- Job: the moving half of the hard stop of a robot's base axis. It hangs from the rotating turret and meets a buffer on the fixed base at either end of travel.
- Datum: the turret's underside, 152 mm from the axis.
- Turret: a bore Ø22, 55 mm deep, going up from the datum. An M5 set screw enters it from the side, 10 mm up.
- Base: two buffers Ø25, centred 44 mm below the datum. Over the whole swing 80 mm are free below the datum, and over most of it 119.
- Load: the drive's peak of 2,450 N m must leave the pin straight.
- A run at full speed brings about 700 J. The pin may then be spent, but must not snap, and must come out for replacement.
- 400 a year.

The drive's peak gives 2,450 / 0.152 = 16.1 kN at the buffer's centre. On a 44 mm lever that is 709 N m, and a Ø21.96 pin sees 680 MPa where it leaves its bore. Mild steel would bend at a third of that. I use quenched and tempered 42CrMo4, which yields at about 750 and is tough enough to bend rather than snap in a full-speed run. The margin is small. That run is still to be tested.

The pin is 119 mm long. It fills the 55 mm bore and hangs 64 mm down, which is 7.5 past the buffer's lower edge. With 0.04 mm of play it slides in by hand. A flat 8 mm high, about 0.8 deep, takes the set screw, so the pin can't drop and the screw's burr doesn't jam it on the way out. Both ends are chamfered. It is turned from bar in two chuckings, with a shallow groove below the seat.

The part in FreeCAD (millimetres):

```python
"""Stop pin. z = 0 is the turret's underside and z runs down, so the length in the bore has negative z."""

import FreeCAD as App
import Part
from FreeCAD import Vector

PLAY = 0.04
STOP_PIN_D = 22
STOP_PIN_SHANK = 55
STOP_PIN_SCREW = 10

STOP_PIN_L, STOP_PIN_SEAM, STOP_PIN_R, STOP_PIN_FLAT = 64, (20, 21.5, 0.6), (STOP_PIN_D - PLAY) / 2, 10.2  # the seam: from, to, depth

start, end, depth = STOP_PIN_SEAM
STOP_PIN_PROFILE = [
    (0, -STOP_PIN_SHANK),
    (STOP_PIN_R - 1, -STOP_PIN_SHANK),
    (STOP_PIN_R, -STOP_PIN_SHANK + 1),
    (STOP_PIN_R, start),
    (STOP_PIN_R - depth, start),
    (STOP_PIN_R - depth, end),
    (STOP_PIN_R, end),
    (STOP_PIN_R, STOP_PIN_L - 1.5),
    (STOP_PIN_R - 1.5, STOP_PIN_L),
    (0, STOP_PIN_L),
]


def turned(profile):
    """A solid from half a section of (radius, height) corners, revolved about z."""
    points = [Vector(r, 0, z) for r, z in profile]
    face = Part.Face(Part.makePolygon(points + points[:1]))
    return face.revolve(Vector(0, 0, 0), Vector(0, 0, 1), 360)


# set screw flat
w, h, rise = 20, 8, 1
flat = Part.makeBox(w, rise, h, Vector(-w / 2, STOP_PIN_FLAT, -STOP_PIN_SCREW - h / 2))

result = turned(STOP_PIN_PROFILE).cut(flat)
Part.show(result)
```
